- The part frames the front of an outdoor electronics box. Two doors, opened separately, seal against it to IP65.
- Datum (mm): y right from the box's middle, z up; the box runs from z 46 to 696.
- Box walls behind it: aluminium, 2 thick, 402 × 650 outside, corners R20. A stiffening tube crosses behind it at z 222 to 237.
- Door seals: two closed foam rings, 10 wide. Their inner edges run from y −172 to 182, at z 65 to 219 and z 253 to 685.5.
- Door screws: M5 from the front, outside the foam, at y −193, z 82, 200, 272, 466 and 660.
- Screws in the box's back must be driven straight from the front with a 3 mm key. Four, with 10 mm washers, are at y ±50 and ±150, z 679; two are at y ±191, z 243.5.
- Boards and wiring are fitted through the front.
- Quantity: 50,000 a year.

Foam needs a flat, unbroken face, so the rim is blanked in one piece from 2 mm 5052-H32, which welds to the aluminium walls. Strips joined at the corners would put weld seams under the foam. The two slugs, 352 × 430.5 and 352 × 152 mm, are large enough to blank smaller parts from.

Each opening ends 1 mm inside its foam ring. The borders differ with what they carry. The left one is 30 mm wide, for foam and door screws side by side. The crossbar is 36 mm and takes two foam rings with 14 mm between them. The top is only 11.5 mm: the opening then reaches z 684.5, just above the washers at z 684, and the driver goes in straight.

The two screws at z 243.5 lie behind the rim, so a 7 mm hole in front of each passes the key and is then plugged. The door screws get 6.4 mm holes for closed press-in nuts, because they sit outside the seal.

CAD program (OpenSCAD, mm):

```openscad
// Front rim, drawn flat: x and y are the brief's y and z, and its back lies on z = 0.

$fn = 96;
eps = 0.01;

CLINCH_HOLE = 6.4;  // M5
BOX_W = 402;
BOX_BOTTOM = 46;
BOX_TOP = 696;
BOX_R = 20;
BOX = [-BOX_W / 2, BOX_W / 2, BOX_BOTTOM, BOX_TOP];  // left, right, bottom, top
BOX_T = 2;
SEAM_Z = 236;
RIM_W = 20;
RIM_TOP_W = 11.5;  // the narrow top leaves the four screws at z 679 in the box's back in reach
RIM_SCREW_SIDE = 30;
CROSSBAR_W = 36;
OPENING_R = 6;
UPPER_OPENING = [BOX[0] + RIM_SCREW_SIDE, BOX[1] - RIM_W, SEAM_Z + CROSSBAR_W / 2, BOX_TOP - RIM_TOP_W];
LOWER_OPENING = [UPPER_OPENING[0], UPPER_OPENING[1], BOX_BOTTOM + RIM_W, SEAM_Z - CROSSBAR_W / 2];
DOOR_SCREW_Y = -193;
UPPER_SCREWS = grid([DOOR_SCREW_Y], row(466, 194, 3));
LOWER_SCREWS = grid([DOOR_SCREW_Y], row(141, 118, 2));
EAR_SCREWS = grid(row(0, BOX_W - 20, 2), [243.5]);
RIM_PLUG = 7;  // a key reaches the ear screws through plugged holes in the rim

function row(middle, pitch, count) =
    [for (k = [0 : count - 1]) middle + pitch * (k - (count - 1) / 2)];

function grid(across, up) = [for (b = up, a = across) [a, b]];

module panel(span, radius) {
    offset(r = radius)
        translate([span[0] + radius, span[2] + radius])
            square([span[1] - span[0] - 2 * radius, span[3] - span[2] - 2 * radius]);
}

module discs(spots, d) {
    for (spot = spots)
        translate(spot)
            circle(d = d);
}

module rim() {
    linear_extrude(height = BOX_T)
        difference() {
            panel(BOX, BOX_R);
            panel(UPPER_OPENING, OPENING_R);
            panel(LOWER_OPENING, OPENING_R);
            discs(concat(UPPER_SCREWS, LOWER_SCREWS), CLINCH_HOLE);
            discs(EAR_SCREWS, RIM_PLUG);
        }
}

rim();
```
